Crews talk to people near the robot through a 160 g loudspeaker that rides behind its front handle, a level tube 25.4 mm across. Two clips on the handle offer flat tails to hang it from. Their undersides are 13.4 mm below the tube's axis, with a 4.5 mm hole 23 mm behind the axis and 67 mm to each side of the middle. The speaker's base is 48 mm deep and 68 mm wide, with two M4 threads 20 mm to each side of its centre, which should lie 44 mm behind the axis; the body is 44 mm high. So that it doesn't catch on things lifted over the front, its top may rise no more than 20 mm above the axis. Design the link between clips and speaker, for rain and rough ground, 300 a year.

Set straight under the clip tails, a 44 mm speaker would end about 31 mm above the handle's axis. It has to sit lower than the clips, so the bracket is a shallow trough.

One strip of 1.9 mm 5052-H32 is laser-cut and folded four times. Its ends lie flat under the clip tails and the middle drops by 16.7 mm. The speaker's top is then 14 mm above the axis, inside the 20 mm allowed.

The strip is 56 mm wide, from 12 to 68 mm behind the axis, so it carries the speaker's whole 48 mm depth. The trough's floor is about 78 mm long and clears the 68 mm base at both ends.

Two 4.5 mm holes take the clips' screws and two take the speaker's, driven from below.

CAD program (FreeCAD, mm):

```python
"""Speaker bracket."""

import FreeCAD as App
import Part
from FreeCAD import Vector
from math import sin, tan

CLEAR = {2: 2.4, 2.5: 2.9, 3: 3.4, 4: 4.5, 5: 5.5, 6: 6.6, 8: 9.0}
THIN = 1.9
SIDES = (-1, 1)
HANDLE_D = 25.4
CLIP_Y, CLIP_T, POD_DROP = 67, 0.7, 26


def path_of(points):
    """Edges through corners (y, z) or (y, z, radius)."""
    spots, runs = [Vector(0, p[0], p[1]) for p in points], []
    for k, p in enumerate(points):
        here, size = spots[k], p[2] if len(p) > 2 else 0
        if not size:
            runs.append((here, None, here))
            continue
        back, on = (spots[k - 1] - here).normalize(), (spots[(k + 1) % len(spots)] - here).normalize()
        half = back.getAngle(on) / 2
        leg = size / tan(half)
        crest = here + (back + on).normalize() * (size / sin(half) - size)
        runs.append((here + back * leg, crest, here + on * leg))
    edges = []
    for k, (a, crest, b) in enumerate(runs):
        if crest is not None:
            edges.append(Part.Arc(a, crest, b).toShape())
        edges.append(Part.LineSegment(b, runs[(k + 1) % len(runs)][0]).toShape())
    return edges


def drill(part, places, d, depth):
    """Cuts upright holes whose low ends are at places."""
    return part.cut([Part.makeCylinder(d / 2, depth, p) for p in places])


def offset_line(points, gap):
    """An open line of corners moved to its left by gap; bend radii follow."""
    spots, out = [Vector(0, p[0], p[1]) for p in points], []
    ways = [(b - a).normalize() for a, b in zip(spots, spots[1:])]
    for k, p in enumerate(points):
        a, b = ways[max(k - 1, 0)], ways[min(k, len(ways) - 1)]
        shift = Vector(0, -a.z - b.z, a.y + b.y) * (gap / (1 + a.dot(b)))
        radius = p[2] - gap * (1 if a.cross(b).x > 0 else -1) if len(p) > 2 and p[2] else 0
        out.append((p[0] + shift.y, p[1] + shift.z, radius))
    return out


def folded(points, thickness):
    """The section of a bent sheet that lies left of a line of corners."""
    return [*points, *offset_line(points, thickness)[::-1]]


POD_TOP = -HANDLE_D / 2 - CLIP_T
POD_LINE = [
    (-CLIP_Y - 7, POD_TOP - THIN),
    (-CLIP_Y + 16, POD_TOP - THIN, THIN),
    (-CLIP_Y + 26, -POD_DROP - 6, 2 * THIN),
    (CLIP_Y - 26, -POD_DROP - 6, 2 * THIN),
    (CLIP_Y - 16, POD_TOP - THIN, THIN),
    (CLIP_Y + 7, POD_TOP - THIN),
]
POD_AT = Vector(44, 0, -POD_DROP - 6 + THIN)
POD_THREADS = [Vector(0, s * 20, 0) for s in SIDES]


def make_pod_bracket():
    """Hangs from the front handle and carries the loudspeaker."""
    section = Part.Face(Part.Wire(path_of(folded(POD_LINE, THIN))))
    section.translate(Vector(12, 0, 0))
    bracket = section.extrude(Vector(56, 0, 0))
    bracket = drill(bracket, [Vector(23, s * CLIP_Y, POD_TOP - THIN) for s in SIDES], CLEAR[4], THIN)
    bracket = drill(bracket, [POD_AT + Vector(0, 0, -THIN) + at for at in POD_THREADS], CLEAR[4], THIN)
    return bracket


result = make_pod_bracket()
Part.show(result)
```
